Four grooved rollers guide a sliding arm across the front of a carriage, and this plate carries them on the chassis. From the crossing of the arm's axis and the carriage's centre line, the rollers' axes lie 90 mm to each side and 27 mm above and below. The rods they run on have their centre plane 21.19 mm in front of the chassis, and a roller's middle sits 13.25 mm in front of its stud's seat. The lower studs are plain M8. The upper ones have an 8 mm journal with the roller 0.75 mm off centre, pointing right at mid-setting. The chassis has 22 mm holes behind all four. A knock on the arm's end loads the lower right roller with 1,100 N and the upper left with 880 N. Stops on the arm's axis reach to 10.5 mm from the chassis and need a counterpart 100 mm to each side. Quantity: 150 a year.

The thickness follows from the rollers: 21.19 - 13.25 = 7.94 mm, which is 5/16 inch plate. That leaves room for M8 threads six turns long, and nuts on the back clamp the studs.

The outline, 216 x 83 mm with 5 mm corners, is laser-cut. A laser edge is too rough for roller seats, so the stud and dowel holes are made in one set-up.

The lower holes are tapped M8 at 90 mm each side. The upper two are reamed to 8 mm and shifted 0.75 mm to the left, so that at mid-setting their rollers stand exactly above the lower ones.

Four M5 screws at 68 mm each side hold the plate. Two 5 mm dowels, 60 mm apart, keep it square to the carriage when the arm is knocked. On the arm's axis, M5 holes 100 mm out take short cap screws, whose heads stand in the way of the arm's own stops.

CAD program (build123d, mm):

```python
"""Guide plate. The arm's axis crosses the carriage's centre line at x = 0, y = 200; the back, on the chassis, is z = 0."""

from collections import namedtuple
from build123d import *

FRONT = (0, 0, 1)
BACK = (0, 0, -1)
SIDES = (-1, 1)
UNDER = (Align.CENTER, Align.CENTER, Align.MAX)
PIPE_D, INLET_D = 9.73, 12  # G1/8 pipe thread; M12 x 1.25 union of 6.3 mm gas hose (GOST 1078)
PITCH = {3: 0.5, 4: 0.7, 5: 0.8, 6: 1, 8: 1.25, 10: 1.5, 22: 1.5, PIPE_D: 0.907, INLET_D: 1.25}
CLEAR = {3: 3.4, 4: 4.5, 5: 5.5, 6: 6.6, 8: 9}
LEAD_IN, POINT = 0.3, 0.3  # chamfer at tapped and reamed mouths; a drill's point for each mm of diameter
DOWEL_FREE = 5.02
ROLLER_REACH = 14
ROLLER_SPAN = 180
THROW = 0.75
ARM_V = 200
ARM_ROD_Y = 13
GUIDE_T, GUIDE_X, GUIDE_BOTTOM, GUIDE_TOP = 7.94, 108, 160, 243
GUIDE_SCREWS = [(x, ARM_V + 32 * s) for x in (-68, 68) for s in SIDES]
GUIDE_DOWELS = [(-30, ARM_V + 25), (30, ARM_V + 25)]
ARM_ROLLER_Y = ARM_ROD_Y + ROLLER_REACH
LOWER_STUDS = [(s * ROLLER_SPAN / 2, ARM_V - ARM_ROLLER_Y) for s in SIDES]
UPPER_STUDS = [(s * ROLLER_SPAN / 2 - THROW, ARM_V + ARM_ROLLER_Y) for s in SIDES]
STOP_X = 100


def on_z(z, points):
    return [(a, b, z) for a, b in points]


Holes = namedtuple("Holes", "kind d at way depth blind sink pitch", defaults=(False, None, None))
GUIDE_HOLES = [
    Holes("drill", CLEAR[5], on_z(GUIDE_T, GUIDE_SCREWS), BACK, GUIDE_T),
    Holes("tap", 5, [(s * STOP_X, ARM_V, GUIDE_T) for s in SIDES], BACK, GUIDE_T),
    Holes("tap", 8, on_z(GUIDE_T, LOWER_STUDS), BACK, GUIDE_T),
    Holes("ream", 8, on_z(GUIDE_T, UPPER_STUDS), BACK, GUIDE_T),
    Holes("ream", DOWEL_FREE, on_z(GUIDE_T, GUIDE_DOWELS), BACK, GUIDE_T)]


def core(d, pitch=None):
    """The tap drill for a thread."""
    return round(d - (pitch or PITCH[d]) + 0.01, 1)


def drill(*table):
    """Cuts a hole table into the part that is being built."""
    for holes in table:
        r, depth, sunk = holes.d / 2, holes.depth, dict(align=UNDER, mode=Mode.SUBTRACT)
        planes = [Plane(p, z_dir=-Vector(holes.way)) for p in holes.at]
        with Locations(*(p.offset(0.5) for p in planes)):
            Cylinder(r, depth + 0.5, **sunk)
        with Locations(*planes):
            if holes.kind == "countersunk":
                Cone(r, holes.sink / 2, holes.sink / 2 - r, **sunk)
            elif holes.sink:
                Cylinder(holes.sink[0] / 2, holes.sink[1], **sunk)
            if holes.kind in ("tap", "ream") and depth > 2:
                Cone(r, r + LEAD_IN, LEAD_IN, **sunk)
            if holes.blind and holes.kind != "flat":
                if holes.kind == "tap":
                    r, depth = core(holes.d) / 2, depth + 2.5 * PITCH[holes.d]
                elif holes.kind == "ream":
                    r, depth = round(holes.d - 0.2, 1) / 2, depth + 1
                Cylinder(r, depth, **sunk)
                with Locations((0, 0, -depth)):
                    Cone(0, r, 2 * r * POINT, **sunk)


def slab(size, radius, z, at=((0, 0),), mode=Mode.ADD):
    """Blocks with round upright corners between two z in the part that is being built."""
    with BuildSketch(Plane.XY.offset(min(z))) as sketch:
        with Locations(*at):
            RectangleRounded(*size, radius)
    extrude(sketch.sketch, abs(z[1] - z[0]), dir=FRONT, mode=mode)


with BuildPart() as plate:
    slab((2 * GUIDE_X, GUIDE_TOP - GUIDE_BOTTOM), 5, (0, GUIDE_T), [(0, (GUIDE_TOP + GUIDE_BOTTOM) / 2)])
    drill(*GUIDE_HOLES)

result = plate.part
```
